Central gear of a 5:1 hub motor for a wheelchair assist. It carries the motor's rotor and drives four planet gears.

Measure z along the axle, in mm.

- Planets: acetal, 48 teeth, module 1.25, 20° pressure angle, axes on a 45 radius, teeth from z 4 to 16.
- This gear needs 24 teeth.
- Rotor: an aluminium bell with a 26 bore, from z -1 to 3.4, fixed to this gear.
- The axle is 15 in diameter and stands still. Two 6702 bearings (15 x 21 x 4) carry gear and rotor on it. Their inner rings are clamped between a sleeve at z -2 and a shoulder at z 16, with a spacer of 17.2 outside diameter between them from z 2 to 12.
- The planet carrier's face is at z 17.5. Before it, from z 16.5, the axle has a collar of 27 diameter, which stands still.

Torque is 4.6 N m continuous and 8 at peak, both ways, at up to 1,045 rpm. The hub is sealed. Make 200 a year.

With 24 teeth of module 1.25 the pitch radius is 15. The peak torque puts 8/0.015/4 = 133 N on each mesh, little for steel, so C45 is left soft. It is turned first, then hobbed.

The teeth run from z 3.4 to 16 and cover the planets' full width. Below them a spigot of 26.06 takes the rotor bell as a press fit, and its first millimetre is tapered to lead the bell on. The spigot is smaller than the teeth's root circle of 26.9. The hob therefore runs out freely over it, and the ends of the teeth form the shoulder that the bell meets.

Both bearings fit inside the gear, at z -2 to 2 and 12 to 16, in seats finished to 20.99 that grip their outer rings. Between them the bore narrows to 19.5, which gives each bearing a shoulder. The wall between seat and tooth root is 2.9. One bearing lies under the rotor's hub and the other at the far end of the teeth, so the rotor can't tilt.

The lower seat can't be finished before the bell is on. At 20.99 the wall there is only 2.5, and the bell's press of 0.06 would put about 28 MPa on it, reckoned as plain rings with the bell's hub 34 across. That would shrink the seat by about 0.016. With the 0.01 by which the seat already grips, the bearing would lose about 0.026, and a 6702 of normal clearance has only 0.003 to 0.018, so it would bind. The model therefore has this seat at 20.8, as it is first turned. Press the bell on, then bore the seat to 20.99, true to the upper one, before magnets and bearings go in.

Both seats then still grip by 0.01, which is more than the 0.003 of the tightest normal bearing. Order both 6702 with C3 clearance, 0.011 to 0.025: with both seats at 20.99, that leaves at least 0.001.

The part in CadQuery (millimetres):

```python
"""Sun."""

import math
import cadquery as cq


def polar(radius, angle):
    return (radius * math.cos(math.radians(angle)), radius * math.sin(math.radians(angle)))


def gear_outline(plane, module, teeth, backlash, tip=1, root=1.25):
    """Involute teeth at 20 degrees, the first on +x."""
    pitch = module * teeth / 2
    base, involute = pitch * math.cos(math.radians(20)), lambda a: math.tan(a) - a
    half = lambda r: math.degrees((math.pi * module / 2 - backlash) / (2 * pitch) + involute(math.radians(20)) - involute(math.acos(min(base / r, 1))))
    bottom, top = pitch - root * module, pitch + tip * module
    start = max(base, bottom)
    middle = (start + top) / 2
    step = 360 / teeth
    wire = plane.moveTo(*polar(bottom, -half(bottom)))
    for angle in (step * k for k in range(teeth)):
        if bottom < base:
            wire = wire.lineTo(*polar(base, angle - half(base)))
        wire = (
            wire.threePointArc(polar(middle, angle - half(middle)), polar(top, angle - half(top)))
            .threePointArc(polar(top, angle), polar(top, angle + half(top)))
            .threePointArc(polar(middle, angle + half(middle)), polar(start, angle + half(start)))
        )
        if bottom < base:
            wire = wire.lineTo(*polar(bottom, angle + half(bottom)))
        wire = wire.threePointArc(polar(bottom, angle + step / 2), polar(bottom, angle + step - half(bottom)))
    return wire.close()


MODULE = 1.25
SUN_TEETH = 24
SUN_Z = (-2, 3.4, 16)
SUN_SPIGOT_D = 26
GEAR_BACKLASH = 0.1
SUN_SEAT_D = 20.99
SUN_LOWER_SEAT_D = 20.8  # bored to SUN_SEAT_D once the rotor bell is pressed on
SUN_BORE = [(10.8, SUN_Z[2]), (SUN_SEAT_D / 2, SUN_Z[2] - 0.3), (SUN_SEAT_D / 2, SUN_Z[2] - 4), (9.75, SUN_Z[2] - 4),
            (9.75, SUN_Z[0] + 4), (SUN_LOWER_SEAT_D / 2, SUN_Z[0] + 4), (SUN_LOWER_SEAT_D / 2, SUN_Z[0] + 0.3), (10.8, SUN_Z[0])]
SUN_SPIGOT = [(SUN_SPIGOT_D / 2 - 0.4, SUN_Z[0]), (SUN_SPIGOT_D / 2 + 0.03, SUN_Z[0] + 1), (SUN_SPIGOT_D / 2 + 0.03, SUN_Z[1])]


def spin(wall):
    """Closes a bore's or a shaft's wall (r, z) over the axis and revolves it about z."""
    profile = [(0, wall[0][1]), *wall, (0, wall[-1][1])]
    return cq.Workplane("XZ").polyline(profile).close().revolve(360, (0, 0), (0, 1))


teeth = gear_outline(
    cq.Workplane("XY", origin=(0, 0, SUN_Z[1])), MODULE, SUN_TEETH, GEAR_BACKLASH / 2
).extrude(SUN_Z[2] - SUN_Z[1])

result = teeth.union(spin(SUN_SPIGOT)).cut(spin(SUN_BORE))
```
